The left outer wing panel of a survey drone plugs onto the centre wing, and this piece forms its inner end. From the leading edge at the joint face (x aft, y outboard, z up from the chord line) it meets spar tubes of 15.9 mm at x 80, z 12 and 7.9 mm at x 150, z 9.3; a fixed tongue 11 mm wide at x 102, z 12.5 to 20.5, reaching y 19, with a 3.6 mm hole at y 11 for an M3 x 10 lock screw, whose 12 x 33 x 1 mm plate lies on z 25.5 from y 3; a servo plug 16 x 8 x 10 mm at x 124, z 12.5; and a 3 mm aileron hinge pin at x 175, z 6.9. The 0.9 mm skins end at x 171, the upper one is cut out round the plate from x 94 to 110 and from the joint to y 38, the chord is 224 mm and the aileron begins at y 40; the lock holds about 20 N. Yearly need: 100.

Many neighbours meet within 40 mm of span, so one sintered PA12 piece that sets them all against each other beats an assembly.

It runs from y = 0.5 to 38.5 mm, which leaves 1.5 mm to the aileron. Two ribs, 2.5 mm thick, stand on sleeves round both spars and carry the skins. Behind the skins' edge the piece becomes the wing's own surface, a hollow trailing edge with 1.2 mm walls.

The spars take lift and twist, so the lock only stops the panel sliding off. The tongue's pocket has 0.4 mm of play a side and cannot fight the spars. The screw goes into a threaded insert in the pocket's roof, 4.6 mm thick, and its end stands 4 mm deep in the tongue's hole as a pin. Tightening it clamps the plate, not the joint.

The hinge pin is held over 7.5 mm in a 7 mm boss.

The part in CadQuery (millimetres):

```python
"""Left root rib.

x and z are the brief's. y is measured from the aircraft's middle: the joint face lies at y = -553, and outboard is -y.
The right rib is drawn first, at positive y, and then mirrored.
"""

import math
import cadquery as cq

BOND = 0.2  # glue line, and the play of printed seats
SEAM = 0.5  # gap between pieces that come apart
INSERTS = {3: (4, 4), 4: (5, 6)}  # heat-set inserts: hole, length
WEB = 2.5  # printed ribs
CHORD = 224
WING_FOIL = (0.13, 0.06, 1.2)  # thickness and camber as shares of the chord, depth of the flat underside
EDGE = 0.9  # half the thickness of a trailing edge
SKIN = 0.9
INSIDE = SKIN + 0.19  # ribs lie this far under the surface, on a bead of glue
JOINT_Y = 553  # the outer panel comes off here
PANEL_Y = JOINT_Y + SEAM
TIP_Y = 1218  # the tip cap begins
WING_PLAN = [(JOINT_Y, 0, CHORD), (750, 13, CHORD), (900, 24, CHORD), (1050, 37, 222), (1150, 48, 217), (TIP_Y, 60, 211)]
SPARS = [(80, 12), (150, 9.3)]  # x and z of the main and the rear spar
OUTER_TUBES = [(15.9, 13), (7.9, 6)]  # ground to slide in the centre tubes
RIB_SLOT = (97, 137, 6.6)  # lightening slot between the spars, which the cables run through: x from, to, depth under the skins
RIB_HOLE_X = 53  # and a round hole in the nose
CABLE_X, CABLE_Z = 124, 12.5
LOCK = (102, 564)  # the screw that keeps the outer panel on
TONGUE = (11, 19, 12.5, 20.5)  # width, reach past the joint, underside, top
TONGUE_PLAY = 0.4
LOCK_PLATE = (12, 556, 589, 1)  # width, from, to, thickness
LOCK_PLATE_Z = 25.5
PANEL_PLUG = (16, 10, 8)  # servo plug across the joint
AILERON_Y = (593, 884.5, TIP_Y)  # inner end, middle hinge, outer end
END_GAP = 1.5
HINGE = (175, 6.9)
HINGE_PIN = 3
HINGE_PIN_SPAN = (584, 1224)
SHROUD = 4  # skins end this far ahead of a hinge, over their whole length
SHROUD_X = HINGE[0] - SHROUD
SIDES = (-1, 1)  # lower, upper


def between(rows, x):
    """The row of a table at x, on curves that pass through its rows and never overshoot them."""
    steps = [b[0] - a[0] for a, b in zip(rows, rows[1:])]
    rates = [[(v - u) / h for u, v in zip(a, b)] for a, b, h in zip(rows, rows[1:], steps)]
    slopes = [rates[0], *([2 * p * q / (p + q) if p * q > 0 else 0 for p, q in zip(a, b)] for a, b in zip(rates, rates[1:])), rates[-1]]
    k = max(i for i in range(len(steps)) if rows[i][0] <= x)
    h, t = steps[k], (x - rows[k][0]) / steps[k]
    return [(1 + 2 * t) * (1 - t) ** 2 * a + t * (1 - t) ** 2 * h * p + t * t * (3 - 2 * t) * b + t * t * (t - 1) * h * q
            for a, b, p, q in zip(rows[k], rows[k + 1], slopes[k], slopes[k + 1])][1:]


def spaced(a, b, count):
    return [a + (b - a) * k / (count - 1) for k in range(count)]


def foil_z(u, chord, side):
    """Height of a four-digit section's upper (1) or lower (-1) face at the share u of its chord; the camber peaks at 0.4."""
    thick, camber, flat = WING_FOIL
    half = 5 * thick * (0.2969 * math.sqrt(u) - 0.126 * u - 0.3516 * u ** 2 + 0.2843 * u ** 3 - 0.1036 * u ** 4)
    mean = camber * ((0.8 * u - u * u) / 0.16 if u < 0.4 else (0.2 + 0.8 * u - u * u) / 0.36)
    if side < 0:  # behind the nose the underside runs out flat
        return -(max((half - mean) * chord, 0) ** 3 + (flat * math.tanh(8 * u)) ** 3) ** (1 / 3)
    return (mean + half) * chord + EDGE * u


def foil_points(lead, trail, side, wall=0.0, until=None):
    """Points (x, z) along one face of a section from its nose to x = until, a wall's thickness inside it."""
    chord, points = trail - lead, []
    for t in spaced(0, math.pi / 2, 17):
        u = (1 - math.cos(t)) * ((until or trail) - lead) / chord
        slope = math.atan2(foil_z(u + 1e-7, chord, side) - foil_z(u, chord, side), 1e-7 * chord) if t else side * math.pi / 2
        fade = 1 - (2 * t / math.pi) ** 8  # the last point keeps its x
        points.append((lead + u * chord + side * wall * math.sin(slope) * fade, foil_z(u, chord, side) - side * wall * math.cos(slope)))
    return points


def spline(points):
    return cq.Edge.makeSpline([cq.Vector(*p) for p in points], parameters=list(range(len(points))))


def foil_wire(y, wall=0.0, until=None):
    lead, trail = wing_plan(y)
    upper, lower = (spline([(x, y, z) for x, z in foil_points(lead, trail, side, wall, until)]) for side in (1, -1))
    return cq.Wire.assembleEdges([upper, cq.Edge.makeLine(upper.endPoint(), lower.endPoint()), lower])


def wing_plan(y):
    """Leading and trailing edge of the wing at y."""
    return between(WING_PLAN, y)


def panel(y0, y1, wall=0.0, until=None):
    """The stretch y0 to y1 of a wing panel, or with a wall the room inside it as far back as until."""
    places = spaced(y0, y1, round((y1 - y0) / 70) + 2)
    return cq.Workplane(obj=cq.Solid.makeLoft([foil_wire(y, wall, until) for y in places]))


def block(x0, x1, y0, y1, z0, z1):
    return cq.Workplane("XY", origin=(x0, y0, z0)).box(x1 - x0, y1 - y0, z1 - z0, centered=False)


def rod(x, z, y0, y1, d):
    """A cylinder along the span, from y0 to y1."""
    return cq.Workplane("XZ", origin=(x, y0, z)).circle(d / 2).extrude(y0 - y1)


def wing_z(x, y, side):
    lead, trail = wing_plan(y)
    return foil_z((x - lead) / (trail - lead), trail - lead, side)


def pierce(rib, y):
    """Lightening holes of a wing rib at y: a slot between the spars and a round hole in the nose."""
    x0, x1, margin = RIB_SLOT
    low, top = (wing_z((x0 + x1) / 2, y, side) - side * margin for side in SIDES)
    slot = block(x0, x1, y - 1, y + WEB + 1, low, top).edges("|Y").fillet((top - low) / 2 - 0.5)
    low, top = (wing_z(RIB_HOLE_X, y, side) for side in SIDES)
    return rib.cut(slot).cut(rod(RIB_HOLE_X, (low + top) / 2, y - 1, y + WEB + 1, round(top - low) - 11))


def rib_pair(y0, y1, tubes, until):
    """Two printed ribs on sleeves round both spars: the frame of a bay. The outer rib has lightening holes."""
    frame = panel(y0, y0 + WEB, INSIDE, until).union(pierce(panel(y1 - WEB, y1, INSIDE, until), y1 - WEB))
    for (x, z), (d, _) in zip(SPARS, tubes):
        frame = frame.union(rod(x, z, y0, y1, round(d) + 2.4)).cut(rod(x, z, y0, y1, round(d) + BOND))
    return frame


def plug_pocket(y0, y1, grow):
    return block(CABLE_X - PANEL_PLUG[0] / 2 - grow, CABLE_X + PANEL_PLUG[0] / 2 + grow, y0, y1, CABLE_Z - PANEL_PLUG[2] / 2 - grow, CABLE_Z + PANEL_PLUG[2] / 2 + grow)


def make_right_root_rib():
    """Begins the outer panel: pocket for the tongue, pad for the lock plate, servo plug, and the trailing edge with the aileron's inner bearing.

    The lock screw is tightened into the pocket's roof, and its end stands in the tongue's hole as a pin.
    """
    width, reach, low, top = TONGUE
    plate_w, plate_0, plate_1, _ = LOCK_PLATE
    end = AILERON_Y[0] - END_GAP
    pad = block(LOCK[0] - plate_w / 2 - 1.5, LOCK[0] + plate_w / 2 + 1.5, PANEL_Y, plate_1 + 1.5, low - 2, 30).intersect(panel(PANEL_Y - 0.2, end + 1))
    plate_seat = block(LOCK[0] - plate_w / 2 - BOND, LOCK[0] + plate_w / 2 + BOND, plate_0 - BOND, plate_1 + BOND, LOCK_PLATE_Z, LOCK_PLATE_Z + 5).edges("|Z").fillet(3)
    return (
        panel(PANEL_Y, end)
        .cut(panel(PANEL_Y + WEB, end - WEB, 1.2, CHORD - 16))
        .cut(block(-1, SHROUD_X + BOND, JOINT_Y, end + 1, -20, 30))
        .union(rib_pair(PANEL_Y, end, OUTER_TUBES, SHROUD_X + 2))
        .union(pad)
        .union(plug_pocket(PANEL_Y, PANEL_Y + PANEL_PLUG[1], 1.5))
        .union(rod(*HINGE, HINGE_PIN_SPAN[0] - 2, end, 7))
        .cut(block(LOCK[0] - width / 2 - TONGUE_PLAY, LOCK[0] + width / 2 + TONGUE_PLAY, JOINT_Y, JOINT_Y + reach + 1, low - TONGUE_PLAY, top + TONGUE_PLAY))
        .cut(block(LOCK[0] - 5, LOCK[0] + 5, JOINT_Y + reach + 3, end, low - 6, top))
        .cut(plug_pocket(JOINT_Y, PANEL_Y + PANEL_PLUG[1], BOND / 2))
        .cut(cq.Workplane("XY", origin=(*LOCK, top)).circle(INSERTS[3][0] / 2).extrude(30 - top))
        .cut(rod(*HINGE, HINGE_PIN_SPAN[0], end, HINGE_PIN + 0.1))
        .cut(plate_seat)
    )


result = make_right_root_rib().mirror("XZ")
```
